Design the mount that holds a diffraction grating upright on the turning arm of a spectrophotometer. Heights are from the arm's flat top, distances from its turning axis.

- The grating is a glass plate, 30 x 30 x 6 mm and 14 g. Its front face must stand on the axis, with its centre 19 mm up.
- Light reaches the whole front face, so nothing may stand before it.
- During alignment the grating must tilt forward and back, and roll in its own plane, by a degree or so. It then has to stay put.
- The arm offers a flat area from 4 to 35 mm behind the axis, 30 mm wide. On its centreline, 20.5 mm behind the axis, is an M3 thread through 8 mm.
- Stray light in the instrument must stay below 0.1 %.
- The arm turns slowly, through 46 degrees.
- 1,200 a year.

An upright plate on a foot is an angle section, so the holder is sawn from extruded 6063 angle, 30 x 30 x 5 mm, in 30 mm lengths. The extrusion brings the right angle with it. Black anodising keeps down stray light.

A rebate 1.5 mm deep is milled in the upright. It leaves a ledge 3 mm above the foot's underside, on which the grating stands square while it is bonded. The ledge ends 4.5 mm behind the grating's face, out of the light.

Three M3 jack screws go through the foot and lift it about 1 mm off the arm. Two stand 20 mm apart, and the third is 16 mm behind them. One turn of the rear screw tilts the grating 0.5 / 16 rad, or 1.8 degrees; one turn of a front screw against the other rolls it 1.4 degrees. The clamp screw's 3.4 mm hole lies inside their triangle, so tightening it loads all three.

The model, in OpenSCAD:

```openscad
// Grating holder. The grating stands on a milled ledge; three jack screws set its tilt and the roll of its grooves.
// z = 0 is the foot's underside, 1 mm above the arm's top; x = 0 is the ledge's front edge, 4.5 mm behind the turning axis.
// BEAM (the grating's centre) and ARM_Z (the arm's underside) are heights above the instrument's bench.

$fn = 96;

BEAM = 55;
GRATING_ANGLE = [30, 30, 5];  // foot, height, wall
GRATING_W = 30;
GRATING_JACKS = [[-10, -10], [-10, 10], [-26, 0]];
GRATING_CLAMP = [[-16, 0]];
JACK_GAP = 1;
LEDGE = 1.5;
ARM_Z = 28;
ARM_T = 8;
eps = 0.01;

// Vertical holes of diameter d at points, through a plate from z = 0 to t.
module holes(d, t, points) {
    for (p = points)
        translate([p[0], p[1], -eps])
            cylinder(d = d, h = t + 2 * eps);
}

// A length of angle whose upright faces +x at x = 0.
module angle(section, width, screws) {
    foot = section[0];
    high = section[1];
    wall = section[2];
    difference() {
        rotate([90, 0, 0])
            linear_extrude(height = width, center = true)
                polygon([
                    [-foot, 0], [0, 0], [0, high],
                    [-wall, high], [-wall, wall], [-foot, wall]
                ]);
        holes(3.4, wall, screws);
    }
}

module holder() {
    ledge_z = BEAM - GRATING_W / 2 - ARM_Z - ARM_T - JACK_GAP;
    difference() {
        angle(GRATING_ANGLE, GRATING_W, GRATING_CLAMP);
        translate([-LEDGE, -GRATING_W / 2 - eps, ledge_z])
            cube([LEDGE + eps, GRATING_W + 2 * eps, GRATING_ANGLE[1] - ledge_z + eps]);
        holes(3, GRATING_ANGLE[2], GRATING_JACKS);
    }
}

holder();
```
